- Lid of a small cart drive's board tray, and the face that bolts to the cart's deck.
- Datum: the tops of the six tray bosses it rests on, and the tray's front edge.
- Bosses, for countersunk M4 with an O-ring under the head: x ±54 at y 10, ±26.5 at 80, ±58 at 141 mm.
- Tray: 187 mm long, up to 136 mm wide. Its rim lies 1.3 mm below the datum, under 2 mm of foam.
- Deck: flat, no more than 4 mm above the datum. Four M6 bolts at x ±52.5, y 51.5 and 152.5, reach 16 mm below its face.
- Board: 4 mm below the datum. Its transistors, 40 x 20 mm at y 112, give off heat through a pad to be squeezed to 3 mm. Beside the rear bolts the board's edge is at x 46.5.
- Free depth at the bolts: 18 mm.
- 490 N upward at y 27.
- Drive: 22 N m at most, on a wheel of 79 mm radius that rolls along x. Its axis is 91.5 mm below the datum.
- Hosed from outside; 2,000 a year.

The bolts need 16 mm of thread, yet the deck allows only 4 mm of plate. So the plate is 3.5 mm thick, with four round bosses hanging 16.5 mm below it. Die-cast A380 gives both in one shot and carries heat; a flat sheet would need four added nuts and their seals.

The M6 holes are blind. About 1 mm of metal stays under the drill's point, so no water follows the bolts into the tray. The bosses are 10.8 mm across at the root and taper downward, which leaves 0.7 mm to the board's edge.

A pedestal, 44 x 24 mm, stands 1 mm down over the transistors and sets the pad's 3 mm. The top is faced flat for the deck, then drilled, tapped and painted. The M4 heads sink in flush, and their O-rings seal the holes.

The wheel's load, at y 27, falls within the plate's own face. The deck takes it by pressure. The bolts hold the unit up and take the drive's push: 22 N m at 79 mm is 280 N along x, 174 mm below the deck's face, so it tips the plate with 49 N m. The wheel's 490 N, 62 mm from the face's edge, holds back 30 N m. The other 19 N m pulls on the two bolts of one side, 114 mm from that edge, with about 170 N together, which is little for M6.

CAD program (CadQuery, mm):

```python
"""Mounting plate. x is measured from the tray's middle, y from its front edge, and z up from the wheel's axis: the tops of the tray's bosses are at z = 91.5."""

import math
import cadquery as cq

DRAFT = 0.6  # degrees, mouldings
BRIDGE_Y, GAP_PAD = 25.0, (40.0, 20.0, 3.5)  # from the board's front edge to the middle of its transistors; their pad, squeezed to 3 against the metal
PITCH = {3: 0.5, 4: 0.7, 5: 0.8, 6: 1.0}
CLEAR = {3: 3.4, 4: 4.5, 5: 5.5}
POINT = 140  # degrees, drill
SINK_D = 9.0
WALL_Y = (58.0, 62.0)
SKIN_FLAT = 68.0
WALL_EDGE = 1.5
TAIL_Y = 187.0
HOOD_X = 64.0
HOOD_Y = 50.0
HOOD_CORNER = 10.0
PLATE_Z, PLATE_BOSS, MOUNT_THREAD, PLATE_EDGE, PEDESTAL_Z = (91.5, 95.0), 75.0, 16.0, 1.0, 90.5
PLATE_SCREWS = [(s * x, y) for x, y in ((54.0, 10.0), (26.5, 80.0), (58.0, 141.0)) for s in (-1, 1)]
MOUNTS = [(s * 52.5, y) for y in (51.5, 152.5) for s in (-1, 1)]  # four M6, 16 deep, for the cart
DRIVE_BOARD_Y = (87.0, TAIL_Y - 4)


def lean(length, angle=DRAFT):
    return length * math.tan(math.radians(angle))


def section(corners):
    """A round piece on the z axis, from half of its section as (radius, z)."""
    return cq.Workplane("XZ").polyline(corners).close().revolve(360, (0, 0), (0, 1)).val()


def peg(r0, r1, z0, z1):
    """A boss or a cored hole on the z axis."""
    return section([(0, z0), (r0, z0), (r1, z1), (0, z1)])


def drill_depth(size, thread):
    return thread + 2 * PITCH[size]


def tapped(size, thread):
    """A blind tapped hole down from z = 0, with its drill's run-out and point."""
    core, deep = (size - PITCH[size]) / 2, drill_depth(size, thread)
    return section([(0, 0), (size / 2, 0), (size / 2, -thread), (core, -thread), (core, -deep), (0, -deep - lean(core, 90 - POINT / 2))])


def at_mounts(shape, z=0.0):
    """The shape at each of the mounts."""
    return cq.Workplane("XY", origin=(0, 0, z)).pushPoints(MOUNTS).eachpoint(lambda loc: shape.moved(loc), True)


def taper(y):
    return lean(y - WALL_Y[0])


def plan():
    """The outline of the plate and of the tray under it."""
    side = lambda y: SKIN_FLAT - taper(y)
    shoulder = WALL_Y[0] + WALL_EDGE
    half = [(HOOD_X - lean(HOOD_Y), 0.0, HOOD_CORNER), (HOOD_X, HOOD_Y, 10), (side(shoulder), shoulder, 6), (side(TAIL_Y), TAIL_Y, 2.5)]
    points = [(x, y) for x, y, _ in half] + [(-x, y) for x, y, _ in reversed(half)]
    sketch = cq.Sketch().polygon([*points, points[0]])
    for x, y, radius in half:
        pair = cq.selectors.BoxSelector((-x - 0.1, y - 0.1, -1), (x + 0.1, y + 0.1, 1))
        sketch = sketch.reset().vertices(pair).fillet(radius)
    return sketch.reset()


low, top = PLATE_Z

part = (
    cq.Workplane("XY", origin=(0, 0, low))
    .placeSketch(plan())
    .extrude(top - low, taper=3)
    .faces(">Z")
    .edges()
    .fillet(PLATE_EDGE)
)

pad = cq.Sketch().rect(GAP_PAD[0] + 4, GAP_PAD[1] + 4).vertices().fillet(2).reset()
pedestal = (
    cq.Workplane(cq.Plane((0, DRIVE_BOARD_Y[0] + BRIDGE_Y, low), (1, 0, 0), (0, 0, -1)))
    .placeSketch(pad)
    .extrude(low - PEDESTAL_Z, taper=10)
)
part = part.union(pedestal).union(at_mounts(peg(4.9, 5.4, PLATE_BOSS, low)))

part = (
    part.faces(">Z")
    .workplane(origin=(0, 0, top))
    .pushPoints(PLATE_SCREWS)
    .cskHole(CLEAR[4], SINK_D, 90)
    .cut(at_mounts(tapped(6, MOUNT_THREAD), top))
    .cut(at_mounts(peg(2.5, 4.5, -2, 0), top))
)

result = part
```
